The knee of a bathing leg needs a cover for its axle ends and for the place behind them where a finger could be trapped. Sizes count from the axle's centre, with the leg straight.

- The frame has two cheeks, 47 mm across outside and 31 mm apart. Their back lies 11 mm behind the axle, with corners of 8 mm radius.
- The axle ends almost flush with the cheeks and has an M4 thread in each end.
- The thigh part is 43 mm wide and bends back 135 degrees. It carries a dome of 25 mm radius, centred 8 mm ahead and 6 mm up. Above that stands a round receiver, 39 mm across, which may tilt 7 degrees any way.
- More than 40 mm below the axle, the open back stays free for a screwdriver.
- It meets knocks, pool and sea water.
- 300 a year, in one dark colour.

The cover wraps round three sides of the frame and is scooped out behind, a shape that a simple two-part mould wouldn't release. At 300 a year it is printed in PA12 powder, which needs no tool, and then dyed.

Two domed discs cover the axle's ends. They are 14.6 mm in radius where they meet the cheeks, and stand 3.5 mm proud of them. An M4 button screw in each goes into the axle, with 2.5 mm of nylon under its head. A skirt joins the discs round the back and ends 37.5 mm below the axle, above the screwdriver's way.

The scoop is the space that dome and receiver take up at 135 degrees, with the 7 degrees of tilt and 0.5 mm of clearance added. On the way there they reach no further into the cover. It cuts deep into the skirt's back. From 28 mm below the axle downward, the skirt therefore also stands in between the cheeks, by 2.5 mm at first and 1 mm at its lower end, with 0.5 mm free at each side, so that a bridge of material remains under the scoop.

CAD program (build123d, mm):

```python
"""Shaping cap. A domed disc over each end of the axle, and a skirt that wraps round the back of the frame. It covers the flexion stop's pinch point,
and is scooped out for the receiver of the bent knee."""

import math
from build123d import *

ANCHOR_SYSTEM = 44
KNEE_ABOVE = 6
KNEE_SETBACK = 8  # the axis lies behind the load line, so weight holds the knee straight
FLEXION = 135
DOME_R = 25
ALIGNMENT = 7  # degrees each way
RECEIVER_D = 39
FRAME_FRONT = -38
FRAME_REAR = 11
FRAME_W, FRAME_GAP = 47, 31
FRAME_FRONT_R = 10
FRAME_EDGE_R = 8
TOP_W = 43
AXLE_SCREW_D = 4
CAP_R, CAP_T, CAP_EDGE_R, CAP_SEAT, CAP_SCREW_ROOM, CAP_PLAY = 16, 3.5, 8, 2.5, 8.2, 0.5  # the cap's domed discs, and the seat of the screw in each
SKIRT_ROWS = [(5, 14, 25.5, 6), (-3, 17, 26, 6), (-13, 16.5, 26, 6), (-22, 16.5, 25.5, 8), (-28, 17.5, 25, 10), (-33, 20.5, 25, 12), (-38, 25, 25, 13)]
SKIRT_EDGE = [(1, -12), (6.5, -24), (10, -37.5)]  # its front edge
SKIRT_HEM = [(15, -33), (22, -33.5)]  # its hem is hollow, and meets the flared back in a point
BRIDGE_IN, BRIDGE_TOP = 2.5, -28  # under its scoop, from this height down, the skirt stands in between the cheeks


def sin(degrees):
    return math.sin(math.radians(degrees))


def cos(degrees):
    return math.cos(math.radians(degrees))


def tan(degrees):
    return math.tan(math.radians(degrees))


BOTTOM = (Align.CENTER, Align.CENTER, Align.MIN)
TOP = (Align.CENTER, Align.CENTER, Align.MAX)
INWARD = Rot(90, 0, 0)
OUTWARD = Rot(-90, 0, 0)


def outline(corners, plane=Plane.XZ):
    """A flat shape through corners (x, y), or (x, y, radius) where they are rounded."""
    with BuildSketch(plane) as shape:
        Polygon(*[corner[:2] for corner in corners], align=None)
        for x, y, *radius in corners:
            if radius:
                fillet(shape.vertices().sort_by_distance((x, y, 0))[0], radius[0])
    return shape.sketch


def wrapped(circles, plane=Plane.XZ):
    """A flat shape wrapped anticlockwise round circles (x, y, radius); a negative radius is a hollow, 0 a corner."""
    ways = []
    for (x0, y0, r0), (x1, y1, r1) in zip(circles, circles[1:] + circles[:1]):
        ways.append(math.degrees(math.atan2(y1 - y0, x1 - x0) + math.asin((r0 - r1) / math.hypot(x1 - x0, y1 - y0))))

    def rim(circle, way):
        return circle[0] + circle[2] * sin(way), circle[1] - circle[2] * cos(way)

    with BuildSketch(plane) as shape:
        with BuildLine():
            for k, circle in enumerate(circles):
                before, after = ways[k - 1], ways[k]
                if circle[2]:
                    turn = (after - before) % 360 - (360 if circle[2] < 0 else 0)
                    ThreePointArc(rim(circle, before), rim(circle, before + turn / 2), rim(circle, after))
                Line(rim(circle, after), rim(circles[(k + 1) % len(circles)], after))
        make_face()
    return shape.sketch


def frame_plan(smaller=0):
    """The frame from above."""
    half = FRAME_W / 2 - smaller
    ahead, behind = (FRAME_FRONT + smaller, FRAME_FRONT_R - smaller), (FRAME_REAR - smaller, FRAME_EDGE_R - smaller)
    return wrapped([(x + way * r, side * (half - r), r) for (x, r), way, side in ((ahead, 1, -1), (behind, -1, -1), (behind, -1, 1), (ahead, 1, 1))], Plane.XY)


UPPER_DOME = Pos(-KNEE_SETBACK, 0, KNEE_ABOVE)


def skirt_section(z, rear, half, r):
    return outline([(-CAP_T, -half), (rear, -half, r), (rear, half, r), (-CAP_T, half)], Plane.XY.offset(z))


def skirt_outline():
    """The skirt from the side, drawn out to the rear."""
    top, rear = SKIRT_ROWS[0][0] + 1, SKIRT_HEM[-1][0]
    with BuildSketch(Plane.XZ) as skirt:
        with BuildLine():
            ThreePointArc(*SKIRT_EDGE)
            ThreePointArc(SKIRT_EDGE[-1], *SKIRT_HEM)
            Polyline(SKIRT_HEM[-1], (rear, top), (SKIRT_EDGE[0][0], top), SKIRT_EDGE[0])
        make_face()
    return skirt.sketch


def thigh_room():
    """The room that the knee top and the socket's receiver take up in the cap with the knee fully bent, however the socket is aligned."""
    dome, side = DOME_R + CAP_PLAY, RECEIVER_D / 2 + CAP_PLAY
    level = math.sqrt(dome**2 - (TOP_W / 2 + CAP_PLAY) ** 2)
    with BuildPart() as room:
        with Locations(UPPER_DOME):
            Sphere(dome)
            Cone(side, side + ANCHOR_SYSTEM * tan(ALIGNMENT), ANCHOR_SYSTEM, align=BOTTOM)
        with Locations((0, 0, KNEE_ABOVE + level)):
            Box(4 * CAP_R, 4 * CAP_R, 4 * CAP_R, align=TOP, mode=Mode.SUBTRACT)
            Box(4 * CAP_R, TOP_W + 2 * CAP_PLAY, 4 * CAP_R, align=TOP)
    return Rot(0, FLEXION, 0) * room.part


half = FRAME_W / 2 + CAP_T
with BuildPart() as cap:
    loft([skirt_section(*row) for row in SKIRT_ROWS])
    extrude(skirt_outline(), half, both=True, mode=Mode.INTERSECT)
    revolve(outline([(0, -half), (CAP_R, -half, CAP_EDGE_R), (CAP_R, half, CAP_EDGE_R), (0, half)], Plane.XY), Axis.Y)
    with BuildPart(mode=Mode.SUBTRACT):
        extrude(frame_plan(), FRAME_W, both=True)
        with Locations((FRAME_REAR, 0, BRIDGE_TOP)):
            Box(2 * BRIDGE_IN, FRAME_GAP - 2 * CAP_PLAY, FRAME_W, align=TOP, mode=Mode.SUBTRACT)
    add(thigh_room(), mode=Mode.SUBTRACT)
    with Locations(*[side * Pos(0, 0, half) for side in (INWARD, OUTWARD)]):
        CounterBoreHole(AXLE_SCREW_D / 2 + 0.25, CAP_SCREW_ROOM / 2, CAP_T - CAP_SEAT, 2 * CAP_T)

result = cap.part
```
